The folding arm of a small drone turns on a plastic drum. This part makes it click and stay at each end of its travel.

- Drum: rim radius 6.6 mm, with two vee notches 0.55 mm deep and 0.9 mm wide at their flat floor, whose flanks slope 40° to the rim.
- Two fixed posts back the part. From the line through the drum's axis, one begins 7 mm to one side, the other 14.5 mm to the other. Their bearing faces lie 0.3 mm outside the rim's tangent.
- Between the posts' end stops there is 24.1 mm; between ledge and cover, 5.15 mm.
- Holding torque: about 50 mN m, in both notches.
- Between the notches it rides on the rim.
- It is pushed in along the drum's axis, after the drum.
- Dry use, handled by beginners.
- 400,000 a year.

With so little room behind the drum, a flat leaf across the two posts is the simplest spring. It is 23.9 × 5 × 0.3 mm, with a nose 0.86 mm high bent into it.

On posts 7 and 14.5 mm from the nose its stiffness is about 13 N/mm. The nose is bent 0.4 mm back when it lies in the notch and 0.85 mm on the rim. Halfway out it presses with 8.4 N. By then the notch's edge bears on the round of the nose, 0.7 mm from its middle, where the slope is only 28°: 8.4 × (0.53 × 6.6 + 0.7) = 35 mN m. Friction, at a coefficient of about 0.2, should bring it to about 50; a test must confirm that.

On the rim, 11.4 N bends the leaf to about 720 MPa. Hard-rolled 301 strip stands that, and it doesn't rust. The blank lies along the rolling direction, so the nose bends across the grain. Stamping suits the quantity, and 0.4 mm corners help the leaf slide into place.

The part in build123d (millimetres):

```python
"""Detent spring."""

import math
from functools import cache
from build123d import *

LEAF_SEATS, LEAF_OVERHANG, LEAF_WIDTH, LEAF_THICK, LEAF_CORNER = (-7, 14.5), 1.2, 5, 0.3, 0.4
RAMP = 40
NOSE_BEND = 1.2
NOSE_FLANK = 0.35
NOSE_HEIGHT = (2 * NOSE_BEND + LEAF_THICK) * (1 - math.cos(math.radians(RAMP))) + NOSE_FLANK * math.sin(math.radians(RAMP))
LEAF_ENDS = (LEAF_SEATS[0] - LEAF_OVERHANG, LEAF_SEATS[1] + LEAF_OVERHANG)


def outline(points, inset=0.0):
    """A face on XY through corners (x, y) or (x, y, radius), moved in by inset."""
    area = sum(a[0] * b[1] - b[0] * a[1] for a, b in zip(points, points[1:] + points[:1]))
    points = points if area > 0 else points[::-1]
    spots, ends, edges = [Vector(*p[:2]) for p in points], [], []
    for k, p in enumerate(points):
        u, v = (spots[k] - spots[k - 1]).normalized(), (spots[(k + 1) % len(spots)] - spots[k]).normalized()
        turn = math.atan2(u.cross(v).Z, u.dot(v))
        inward = Vector(-u.Y - v.Y, u.X + v.X).normalized()
        corner = spots[k] + inward * (inset / math.cos(turn / 2))
        r = max(p[2] - math.copysign(1, turn) * inset, 0.3) if len(p) > 2 else 0
        run = r * math.tan(abs(turn) / 2)
        ends.append((corner - u * run, corner + inward * math.copysign(r / math.cos(turn / 2) - r, turn), corner + v * run, r))
    for (a, m, b, r), after in zip(ends, ends[1:] + ends[:1]):
        edges += ([Edge.make_three_point_arc(a, m, b)] if r else []) + [Edge.make_line(b, after[0])]
    return Face(Wire(edges))


def across(points, y0=-60, y1=60, inset=0.0):
    """An outline in x and z, drawn out along y."""
    return Solid.extrude(Plane.XZ.offset(-y0) * outline(points, inset), (0, y1 - y0, 0))


@cache
def make_detent_spring():
    (start, end), t, r, a = LEAF_ENDS, LEAF_THICK, NOSE_BEND, math.radians(RAMP)
    peak = NOSE_HEIGHT + (r + t) * (1 / math.cos(a) - 1)
    front, back = peak / math.tan(a), peak / math.tan(a) - t * math.tan(a / 2)
    with BuildPart() as leaf:
        with BuildSketch(Plane.XY.offset(-peak)):
            with Locations(((start + end) / 2, 0)):
                RectangleRounded(end - start, LEAF_WIDTH, LEAF_CORNER)
        extrude(amount=peak + 1)
        add(across([(start - 1, 0), (-front, 0, r), (0, -peak, r + t), (front, 0, r), (end + 1, 0), (end + 1, t), (back, t, r + t), (0, t / math.cos(a) - peak, r), (-back, t, r + t), (start - 1, t)]), mode=Mode.INTERSECT)
    return leaf.part


result = make_detent_spring()
```
